- Closes the battery pocket in the underside of a robotic mower and carries the pack. The owner removes it with a screwdriver or key.
- Datum: centre of the pocket's opening, on the underside; x along the mower, y across.
- Opening: 44 (x) x 84 (y), corners of 4 mm.
- A foam gasket, 5 mm wide and 2 mm thick, surrounds the opening and must be squeezed to 1.4 mm.
- Four pilots for 3.9 x 13 thread-forming screws at x ±15, y ±53.
- Pack: 38 x 76 mm, 400 g; its underside belongs 1.2 mm above the datum.
- Gasket and pack push down with about 65 N in all, spread over the hatch.
- Room: 37 mm to the rear, 68 mm to each side, 21 mm downward.
- Splashing water, wet grass, sun from the side.
- 30,000 a year.

The hatch has to stay flat between screws 106 mm apart, or the gasket opens in the middle. A plain plate of 56 x 120 x 3 mm in glass-filled polypropylene would bow about 1.6 mm under 65 N, more than the 0.6 mm of squeeze. Two ribs underneath, 10 mm high and 2 mm thick, make it about 15 times stiffer and bring that down to 0.1 mm. They taper toward the ends.

Bosses 1.4 mm high round the screws meet the underside and set the squeeze, however hard the owner tightens. The screws lie outside the gasket, so their holes need no seal.

Inside, a low rim fits the opening with 0.25 mm of play and places the hatch. Three ribs, as high as the rim, carry the pack at its 1.2 mm. All features draw along one axis, so it is injection moulded in a plain two-plate tool.

The model, in build123d:

```python
"""Battery hatch, as it sits in the mower: x forward from the drive axle, z up from the lawn. The brief's datum is at (BATTERY_X, 0, BELLY_Z)."""

import math
from build123d import *

DRAFT = 1
HOUSING_HOLE = 4.4
WALL = 3
BELLY_Z = 58
BATTERY_X, BATTERY_Z = -55, BELLY_Z + 1.2
POCKET = (44, 84)
HATCH_SCREWS = [(BATTERY_X + dx, y) for dx in (-15, 15) for y in (-53, 53)]
GASKET_W = 5
GASKET_SET = 1.4
HATCH_RIB, HATCH_RIB_X = (118, 66, 10, 2), 22  # length at root and tip, height, thickness; they keep the hatch flat on its gasket


def outline(corners, plane=Plane.XY):
    """A face through corners (u, v, radius); radii that don't fit their sides are made smaller."""
    points, count = [Vector(c[0], c[1]) for c in corners], len(corners)
    legs = [(points[k - 1] - p, points[(k + 1) % count] - p) for k, p in enumerate(points)]
    halves = [math.radians(a.get_angle(b)) / 2 for a, b in legs]
    reaches = [(c[2] if len(c) > 2 else 0) / math.tan(h) for c, h in zip(corners, halves)]
    bends = []
    for k, (p, (a, b), half, reach) in enumerate(zip(points, legs, halves, reaches)):
        if reach < 1e-3:
            bends.append([p])
            continue
        reach *= min(1, 0.95 * a.length / (reach + reaches[k - 1]), 0.95 * b.length / (reach + reaches[(k + 1) % count]))
        a, b, r = a.normalized(), b.normalized(), reach * math.tan(half)
        bends.append([p + a * reach, p + (a + b).normalized() * (r / math.sin(half) - r), p + b * reach])
    edges = []
    for k, bend in enumerate(bends):
        edges += [Edge.make_line(bends[k - 1][-1], bend[0])] + [Edge.make_three_point_arc(*bend) for _ in bend[2:]]
    face = Face(Wire(edges))
    return (face if face.normal_at().Z > 0 else -face).moved(plane.location)


def inset(corners, by):
    """The corners of an outline moved inward; outward if by is negative."""
    points = [Vector(c[0], c[1]) for c in corners]
    turn = math.copysign(1, sum(points[k - 1].cross(p).Z for k, p in enumerate(points)))
    moved = []
    for k, p in enumerate(points):
        a, b = (p - points[k - 1]).normalized(), (points[(k + 1) % len(points)] - p).normalized()
        q = p + Vector(0, 0, turn).cross(a + b) * (by / (1 + a.dot(b)))
        r = corners[k][2] if len(corners[k]) > 2 else 0
        moved.append((q.X, q.Y, r and max(r - by * math.copysign(1, turn * a.cross(b).Z), 0.3)))
    return moved


def across(half):
    """A half outline (y, z, radius) and its mirror image."""
    return [*half, *[(-c[0], *c[1:]) for c in reversed(half) if c[0]]]


def prism(corners, z0, z1, draft=DRAFT, plane=Plane.XY):
    """The outline at z0, drawn to z1 and narrowing by the draft; it widens if that is negative."""
    if not draft:
        return Solid.extrude(outline(corners, plane.offset(z0)), plane.z_dir * (z1 - z0))
    end = inset(corners, abs(z1 - z0) * math.tan(math.radians(draft)))
    return Solid.make_loft([outline(c, plane.offset(z)).outer_wire() for c, z in ((corners, z0), (end, z1))], ruled=True)


def level(z):
    return Plane.XY.offset(z)


def oblong(length, width, radius=0, x=0, y=0):
    return [(x + u * length / 2, y + v * width / 2, radius) for u, v in ((1, -1), (1, 1), (-1, 1), (-1, -1))]


def cone(d, root, tip, draft=DRAFT, x=0, y=0):
    """A boss or core pin along z: d across at its tip, wider at its root by the draft."""
    plane = Plane((x, y, root), x_dir=(1, 0, 0), z_dir=(0, 0, tip - root))
    if not draft:
        return Solid.make_cylinder(d / 2, abs(tip - root), plane)
    return Solid.make_cone(d / 2 + abs(tip - root) * math.tan(math.radians(draft)), d / 2, abs(tip - root), plane)


def boss(d, root, tip, draft=DRAFT):
    add(cone(d, root, tip, draft))


def bore(d, mouth, floor, draft=0):
    add(cone(d, mouth, floor, draft), mode=Mode.SUBTRACT)


def rib(a, b, root, tip, t=2):
    """A rib from a to b in plan, t thick at its tip."""
    a, b = Vector(a), Vector(b)
    side = (b - a).normalized().cross(Vector(0, 0, t / 2))
    return prism([tuple(p)[:2] for p in (a + side, b + side, b - side, a - side)], tip, root, -0.6)


top = BELLY_Z - GASKET_SET
with BuildPart() as hatch:
    add(prism(oblong(POCKET[0] + 2 * GASKET_W + 2, 120, 8, BATTERY_X), top, top - WALL, 0))
    with Locations(HATCH_SCREWS):
        boss(8, top, BELLY_Z, 0)
        bore(HOUSING_HOLE, top - WALL, BELLY_Z)
    spigot = inset(oblong(*POCKET, 4, BATTERY_X), 0.25)
    extrude(outline(spigot, level(top)) - outline(inset(spigot, 2), level(top)), BATTERY_Z - top)
    add([prism(oblong(POCKET[0] - 2, 2, 0, BATTERY_X, y), top, BATTERY_Z, 0) for y in (-24, 0, 24)])
    (root, tip, height, t), face = HATCH_RIB, top - WALL
    slopes = prism(across([(root / 2, face), (tip / 2, face - height)]), BATTERY_X - POCKET[0], BATTERY_X + POCKET[0], 0, Plane.YZ)
    for x in (BATTERY_X - HATCH_RIB_X, BATTERY_X + HATCH_RIB_X):
        add(rib((x, -root / 2), (x, root / 2), face, face - height, t) & slopes)

result = hatch.part
```
